This piece closes the rear of a small brake motor, holds the rotor's rear bearing and carries the brake. Datum: motor axis at the frame's rear face, z rearward.

- Frame: 73.87 mm bore; four M3 studs at radius 34.5, on the diagonals, with nuts behind.
- Bearing 22 × 7, front face at z −1. Behind it a wave washer, 17 × 21.5, presses with 22 N in a 0.7 mm gap.
- Brake against z 9: pilot 15.96 mm across, 1.5 mm long; M4 screws at radius 25, 90°, 210° and 330°; 3 mm dowel at 270°. Torque 0.3 N m.
- Cover: 77.4 mm inside; M3 screws from the sides at 0° and 180°, z 5.5.
- The winding ends at z −5.5; stay 2 mm clear.
- Up to 90 °C; 3,000 a year.

Loads are light, but bearing, brake and frame must share one axis. At 3,000 a year I die-cast the shield in A380 and turn both sides.

A 73.83 mm spigot, 3 mm long, enters the frame and stops 2.5 mm short of the winding. Behind it the rim is 77.1 mm across, so the cover slides over with 0.3 mm of play.

The bearing seat is 22 mm across and 7.7 mm deep, which leaves the 0.7 mm for the wave washer. A ledge 2.3 mm thick remains behind. The washer presses on it, and its 16 mm hole centres the brake's pilot.

The web is only 3 mm thick, too thin for the M4 threads, so bosses give them 8 mm. More bosses stand where the studs, dowel and side screws go. The dowel is pressed into a 2.98 mm hole and fixes which way the brake faces.

The model, in build123d:

```python
"""End shield."""

from functools import cache
from math import cos, radians, sin, tan
from build123d import *

def polar(radius, angle, about=(0, 0)):
    return (about[0] + radius * cos(radians(angle)), about[1] + radius * sin(radians(angle)))


STOCK, ROOT_R = 0.5, 0.8  # left on cast faces that are machined; radius at the roots of cast walls
DRAFT_PIN = 3
LEAD_IN = 0.3
PRESS = 0.02
PILOT_PLAY = 0.04
THREADS = {3: (0.5, 2.5), 4: (0.7, 3.3), 5: (0.8, 4.2), 8: (1.25, 6.8), 10: (1.5, 8.5)}  # pitch, tap drill
B608 = (8, 22, 7, 12.5)
DIAGONALS = (45, 135, 225, 315)
BEARING_BOSS_D = 29
DOWEL_D = 3
DOWEL_L = 10
DOWEL_SEAT = DOWEL_D - PRESS  # in the piece that keeps the dowel
DOWEL_HOLE = DOWEL_L / 2 + 1
MOTOR_D = 79
LOBE_R = 33
SHIELD_AT = 172
BRAKE_AT = 181
STATOR_D = 74
STATOR_SEAT = STATOR_D - 0.13  # a shrink fit, H7 on a core held within 0.03, which still grips in the hot frame
TIE_R = 34.5
TIE_BOSS_D = 8
TIE_HOLE = 3.2
TIES = [polar(TIE_R, a) for a in DIAGONALS]
MOTOR_BEARING_AT = (98.5, 171)
WAVE_GAP = 0.7
SHIELD_SPIGOT_H, SHIELD_WEB_T, SHIELD_RING_D = 3, 3, 68
MAGNET_PILOT_D = 16
POST_R = 25
POST_ANGLES = (30, 150, 270)
MOUNT_ANGLES = (90, 210, 330)
POSTS, MOUNTS = [polar(POST_R, a) for a in POST_ANGLES], [polar(POST_R, a) for a in MOUNT_ANGLES]
BRAKE_DOWEL = POSTS[2]
COVER_T = 0.8
COVER_PLAY = 0.3
COVER_SCREW_AT = 177.5
COVER_THREAD_L = 6.5
COVER_SCREWS = (0, 180)


def facing_front(z):
    return Plane((0, 0, z), x_dir=(1, 0, 0), z_dir=(0, 0, -1))


def radial(angle, z, radius):
    """A plane on the side of a round piece, whose normal points outward."""
    return Plane((*polar(radius, angle), z), x_dir=(0, 0, 1), z_dir=(*polar(1, angle), 0))


def mirrored(places):
    """The same places as a plane that faces the front sees them."""
    return [(x, -y) for x, y in places]


def stepped(start, steps, chamfer=LEAD_IN, inside=False):
    """(diameter, z) along a shaft or a bore from its (diameter, end) steps; every standing corner is chamfered."""
    way, points = (-1 if inside else 1), []
    for k, (d, end) in enumerate(steps):
        for z, other, inward in ((start, k - 1, 1), (end, k + 1, -1)):
            rise = way * (d - steps[other][0]) / 2 if 0 <= other < len(steps) else 1 + chamfer
            if rise < 0:
                corner = [(d, z)]
            elif rise < chamfer + 0.22:  # a low step is all chamfer
                corner = [(d, z + inward * rise)]
            else:
                corner = [(d - way * 2 * chamfer, z), (d, z + inward * chamfer)]
            points += corner[::inward]
        start = end
    return points


def section(outside, inside=None):
    """The half section of a turned piece from its (diameter, z) outlines, both in rising z."""
    inside = inside or [(0, outside[0][1]), (0, outside[-1][1])]
    with BuildSketch(Plane.XZ) as sketch:
        with BuildLine():
            Polyline([(d / 2, z) for d, z in outside + inside[::-1]], close=True)
        make_face()
    return sketch.sketch


def drill_depth(d, thread):
    return thread + 2 * THREADS[d][0]


def drilled(d, depth, mouth=None):
    """A blind hole with its drill point and chamfered mouth, down from z = 0."""
    mouth = mouth or d + 2 * LEAD_IN
    with BuildPart() as hole:
        revolve(section([(0.02, -depth - 0.18 * d), (d, -depth), (d, (d - mouth) / 2), (mouth, 0)]), Axis.Z)
    return hole.part


def tapped(d, thread):
    """A tapped hole with its deeper tap drill, down from z = 0."""
    with BuildPart() as hole:
        add(drilled(THREADS[d][1], drill_depth(d, thread), d + 2 * LEAD_IN))
        Cylinder(d / 2, thread, align=(Align.CENTER, Align.CENTER, Align.MAX))
    return hole.part


def floor_edges(part, z):
    """The edges round the flat floors at that z, where walls and bosses rise from them."""
    return [edge for face in part.faces().filter_by(Plane.XY) if abs(face.center().Z - z) < 1e-4 for edge in face.edges()]


def rooted(width, high):
    """Half the section of a cast boss or rib on y = 0: that wide at the top, drafted, with a radius at its root."""
    foot = width / 2 + high * tan(radians(DRAFT_PIN))
    with BuildSketch() as half:
        Polygon((0, -0.5), (foot + ROOT_R + 0.1, -0.5), (foot + ROOT_R + 0.1, 0), (foot, 0), (width / 2, high), (0, high), align=None)
        fillet([v for v in half.vertices() if abs(v.X - foot) < 1e-6], ROOT_R)
    return half.sketch


def boss(d, high):
    with BuildPart() as round_boss:
        revolve(Plane.XZ * rooted(d, high), Axis.Z)
    return round_boss.part


def cored_seat(bearing, floor, below, relief_d):
    """A bearing's seat as cast, open to +z, with the relief for its inner ring down to z = below."""
    d, mouth = bearing[1] - 0.6, floor + bearing[2] + 1
    with BuildPart() as core:
        revolve(section([(relief_d - 0.15 * (floor + STOCK - below), below), (relief_d, floor + STOCK), (d - 0.8, floor + STOCK), (d, mouth)]), Axis.Z)
    return core.part


def bored(d, depth, chamfer=LEAD_IN):
    """A flat-bottomed seat with its lead-in, down from z = 0."""
    with BuildPart() as seat:
        revolve(section([(d, -depth), (d, -chamfer), (d + 2 * chamfer, 0)]), Axis.Z)
    return seat.part


def lobed_recess(d, mouth, floor, lobes):
    """A cast recess from z = mouth to z = floor, less the screw bosses that stand in it at (angle, radius)."""
    depth, way = abs(floor - mouth), (1 if floor > mouth else -1)
    with BuildPart() as recess:
        with BuildSketch(Plane((0, 0, mouth), z_dir=(0, 0, way))):
            Circle(d / 2)
        extrude(amount=depth, taper=DRAFT_PIN)
        fillet(floor_edges(recess.part, floor), 1)
        for angle, radius in lobes:
            with BuildSketch(Plane((*polar(radius + 2, angle), floor), x_dir=(*polar(1, angle), 0), z_dir=(0, 0, -way))):
                SlotCenterToCenter(4, TIE_BOSS_D + 2 * depth * tan(radians(DRAFT_PIN)))
            extrude(amount=depth, taper=DRAFT_PIN, mode=Mode.SUBTRACT)
    return recess.part


SHIELD_L = BRAKE_AT - SHIELD_AT
SHIELD_STEPS = [(STATOR_SEAT - PILOT_PLAY, 0), (MOTOR_D - 2 * COVER_T - COVER_PLAY, SHIELD_L)]
SHIELD_SEAT = MOTOR_BEARING_AT[1] + B608[2] + WAVE_GAP - SHIELD_AT
SHIELD_BOSS = MOTOR_BEARING_AT[1] - SHIELD_AT


@cache
def end_shield_casting():
    (spigot, _), (rim, _) = SHIELD_STEPS
    web = SHIELD_L - SHIELD_WEB_T
    with BuildPart() as shield:
        revolve(section([(spigot + 0.8, -SHIELD_SPIGOT_H), (spigot + 1.1, -STOCK), (rim + 1.3, -STOCK), (rim + 0.7, SHIELD_L + STOCK)]), Axis.Z)
        add(lobed_recess(SHIELD_RING_D, -SHIELD_SPIGOT_H, web, [*((a, TIE_R) for a in DIAGONALS), *((a, LOBE_R) for a in COVER_SCREWS)]), mode=Mode.SUBTRACT)
        with Locations(facing_front(web)):
            add(boss(BEARING_BOSS_D, web - SHIELD_BOSS))
            with Locations(mirrored([*MOUNTS, BRAKE_DOWEL])):
                add(boss(TIE_BOSS_D, web - 1))
        with Locations(Location((0, 0, SHIELD_SEAT), (180, 0, 0))):
            add(cored_seat((*B608[:2], B608[2] + WAVE_GAP), 0, SHIELD_SEAT - SHIELD_L - STOCK, MAGNET_PILOT_D - 0.6), mode=Mode.SUBTRACT)
    return shield.part


with BuildPart() as shield:
    add(end_shield_casting())
    revolve(section(stepped(-SHIELD_SPIGOT_H, SHIELD_STEPS)), Axis.Z, mode=Mode.INTERSECT)
    with Locations(facing_front(SHIELD_BOSS)):
        add(bored(B608[1], SHIELD_SEAT - SHIELD_BOSS), mode=Mode.SUBTRACT)
    Hole(MAGNET_PILOT_D / 2)
    with Locations(TIES):
        Hole(TIE_HOLE / 2)
    with Locations([(*p, SHIELD_L) for p in MOUNTS]):
        add(tapped(4, SHIELD_L + 1), mode=Mode.SUBTRACT)
    with Locations((*BRAKE_DOWEL, SHIELD_L)):
        add(drilled(DOWEL_SEAT, DOWEL_HOLE), mode=Mode.SUBTRACT)
    with Locations([radial(a, COVER_SCREW_AT - SHIELD_AT, SHIELD_STEPS[1][0] / 2) for a in COVER_SCREWS]):
        add(tapped(3, COVER_THREAD_L), mode=Mode.SUBTRACT)

result = shield.part
```
